- Holds at least 6 litres of water, glycol or silicone oil, from -25 to 150 °C, with the level 24 mm below the datum; users wipe it clean.
- Datum: centre of the deck opening, on the deck's underside; y to the rear.
- It is welded under a deck whose opening is 178 x 352 mm with 35 mm corners. Nuts 8 mm wide hang under the deck at x = ±101.
- A 140 x 140 mm rack stands in front of a baffle at y = -1.
- Behind the baffle, centred at y = 88, are a cooling coil 138 mm across and a pump reaching 142 mm down.
- Three 9.52 mm tubes are welded through the floor at (±44, 152) and (0, 135).
- Cabinet room: x = ±116, y = -192 to 195, and 189 mm down. Leave at least 15 mm at the sides and 25 mm below for insulation.
- 3,000 a year.

A vessel that is wiped out and cycled between cold and hot is best without seams, and 3,000 a year carries the press tools. The tank is drawn from 1.0 mm stainless 304 in two stages, with an anneal between them.

Inside it measures 168 x 342 x 150 mm. That leaves 8 mm under the pump and, at the stated level, holds about 7 litres before the immersed parts take their share. The 30 mm corners are a fifth of the depth, which the draw needs. The floor has a 10 mm radius that a cloth can follow.

The mouth rolls out at 5 mm radius to meet the edge of the deck opening. Beyond it a 7 mm flat gives the lap for the seam weld, and the flange ends 1 mm short of the nuts.

The 9.6 mm tube holes are pierced after drawing, so they stay round and in place.

The model, in build123d:

```python
"""Tank."""

from build123d import *

PANEL_T = 1.0
DRAIN_Y = 330
TANK_W, TANK_L, TANK_H, TANK_Y = 168, 342, 150, 195
TANK_R, FLOOR_R, MOUTH_R, TANK_FLANGE = 30, 10, 5, 12
EVAPORATOR_COIL = (64, 12, 5)
TAIL_X = 44
PUMP_Y = 283
TAIL_Y = PUMP_Y + EVAPORATOR_COIL[0]
FLOOR_HOLES = [(-TAIL_X, TAIL_Y - TANK_Y), (TAIL_X, TAIL_Y - TANK_Y), (0, DRAIN_Y - TANK_Y)]
PIPE_HOLE = 9.6
CUT = Mode.SUBTRACT


def tank_outline(grow):
    return RectangleRounded(TANK_W + 2 * grow, TANK_L + 2 * grow, TANK_R + grow)


def bowl(grow, flange):
    """All that lies above the tank's inside, or grown by the sheet above its outside."""
    with BuildPart() as form:
        with BuildSketch(Plane.XY.offset(-grow)):
            tank_outline(grow)
        extrude(amount=-TANK_H)
        fillet(form.edges().group_by(Axis.Z)[0], FLOOR_R + grow)
        with BuildSketch(Plane.XY.offset(-grow)):
            tank_outline(flange)
        extrude(amount=20)
        underside = form.faces().filter_by(Plane.XY).sort_by(Axis.Z)[1]
        fillet(underside.inner_wires()[0].edges(), MOUTH_R - grow)
    return form.part


with BuildPart() as tank:
    add(bowl(PANEL_T, TANK_FLANGE))
    add(bowl(0, TANK_FLANGE + 1), mode=CUT)
    with Locations([(x, y, -TANK_H) for x, y in FLOOR_HOLES]):
        Hole(PIPE_HOLE / 2)

result = tank.part
```
